Six eddy-current coils scan a weld side by side, each carried by its own arm; design that arm. 600 a year.

Origin: a 4 mm axle, 13 mm above the steel, that turns with the probe's wheels. Arms trail behind it at 10.5 mm pitch. The coil is 8 mm across and 5 mm high, with its centre 34 mm back and its wear face level with the steel; two thin wires leave at its top. A 5 mm coil spring presses down 20 mm behind the axle. Its lower end sits at axle height, and it gives about 0.35 N at the coil.

The probe's flat underside is 7 mm above the axle and ends 54 mm behind it. The arm must let the coil rise 7 mm and drop nearly 2 mm, and stop itself against that underside at both ends. The crawler drives both ways over 3 mm weld caps, and an arm must never catch. Splashes and rust dust.

A ski with a hinge, two pockets and angled stops would need several set-ups on a mill. Sintered from PA12 powder it comes out in one piece; the hinge is then reamed to 4.1 mm, and the toe filed to fit.

The arm is 10.2 mm wide, which leaves 0.3 mm to its neighbour and 1 mm of wall beside the coil's 8.2 mm pocket. Sintering can use up that gap and the coil's play, so an arm that comes out wider is rubbed down on its sides, and a tight pocket is opened to 8.2 mm. The sole is flat from about 29 to 38.5 mm behind the axle, so the coil lies level. Ahead of it the ski rises at 16 degrees, and behind it at 22 degrees up to the end at 50 mm. A weld cap therefore lifts the arm from either side.

The coil's wires leave through a 2.5 mm hole above it. The spring stands in a 6 mm pocket whose floor is at axle height.

Two faces on top are cut at the angles of the stops. The back one meets the underside after 12 degrees up, 34 x sin 12 + 13 x (1 - cos 12) = 7.35 mm at the coil; the toe, once filed, meets it after 3 degrees down, 1.8 mm.

With the arm level the finished toe is only 0.3 mm below the underside, and sintering holds no better than about 0.3 mm, so an arm sintered to size could lose its whole drop. The toe's stop face is therefore sintered 0.6 mm higher, which covers the arm's error and as much again in the underside. It is filed down with the arm off the probe, a little at a time, as 0.1 mm there is nearly 0.6 mm at the coil. Between cuts the arm is tried on the probe, on a loose 4 mm rod in the axle's place, until the coil drops 1.8 mm. The back face can come out 0.3 mm high too, and the coil then rises only 6.5 mm; so its rise is tried on the same rod, and that face is filed if the coil rises less than 7 mm.

The model, in OpenSCAD:

```openscad
// Probe finger. From the axle. It meets a weld with a ski of 16 degrees going forward, and of 22 going back.

$fn = 96;
eps = 0.01;

PROBE_FLOOR = 20;
PROBE_AXLE_D = 4;
PROBE_WHEEL_R = 13;
COIL_D = 8;
COIL_H = 5;
COIL_PITCH = 10.5;
COIL_Y = 34;
FINGER_W = COIL_PITCH - 0.3;
FINGER_HUB_R = 4.5;
FINGER_SOLE = [28, 40];
FINGER_L = 50;
FINGER_BACK = 8;
FINGER_SWING = [-3, 12];  // a coil drops 1.8 and rises 7; toe and back stop on the base
FINGER_TOE = [-9, -6];
FINGER_STOP = [13, 26];
FINGER_TOE_STOCK = 0.6;  // on the toe's stop face, filed off until the coil drops 1.8
FINGER_SPRING_Y = 20;
FINGER_SPRING_D = 5;

down = FINGER_SWING[0];
up = FINGER_SWING[1];
sole = -PROBE_WHEEL_R;
back = FINGER_BACK - PROBE_WHEEL_R;

function unit(v) = v / norm(v);

// The arc that rounds corner p, between the directions to its neighbours.
function arc(p, before, after, radius) =
    let (
        half = acos(before * after) / 2,
        turn = sign(cross(after, before)) * (180 - 2 * half),
        centre = p + unit(before + after) * radius / sin(half),
        start = p + before * radius / tan(half) - centre,
        steps = ceil(abs(turn) / 360 * $fn)
    )
    [for (k = [0:steps])
        let (a = turn * k / steps)
        centre + [start.x * cos(a) - start.y * sin(a), start.x * sin(a) + start.y * cos(a)]];

// The points of a flat face through corners [x, y] or [x, y, radius].
function outline(corners) =
    let (n = len(corners), points = [for (c = corners) [c[0], c[1]]])
    [for (k = [0:n - 1])
        let (p = points[k])
        each len(corners[k]) > 2
            ? arc(p, unit(points[(k + n - 1) % n] - p), unit(points[(k + 1) % n] - p), corners[k][2])
            : [p]];

function stop(ys, angle) =
    [for (y = [ys[1], ys[0]]) [y, (PROBE_FLOOR + sole - y * sin(angle)) / cos(angle)]];

toe = stop(FINGER_TOE, down);  // as filed

module profile() {
    polygon(outline([
        [FINGER_TOE[0], 3.5, 2],
        [-4, -3.6, 4],
        for (y = FINGER_SOLE) [y, sole, 8],
        [FINGER_L, sole + 4, 2],
        [FINGER_L, back, 1],
        [FINGER_SOLE[0], back, 1],
        each stop(FINGER_STOP, up),
        [-2, FINGER_HUB_R],
        toe[0],
        for (p = toe) p + [0, FINGER_TOE_STOCK]
    ]));
}

module finger() {
    difference() {
        rotate([90, 0, 90])
            linear_extrude(height = FINGER_W, center = true)
                profile();

        // axle
        rotate([0, 90, 0])
            cylinder(d = PROBE_AXLE_D + 0.1, h = FINGER_W + 2 * eps, center = true);

        // coil and its screw
        translate([0, COIL_Y, sole - eps]) {
            cylinder(d = COIL_D + 0.2, h = COIL_H + eps);
            cylinder(d = 2.5, h = FINGER_BACK + 2 * eps);
        }

        // spring seat
        translate([0, FINGER_SPRING_Y, 0])
            cylinder(d = FINGER_SPRING_D + 1, h = FINGER_HUB_R);
    }
}

finger();
```
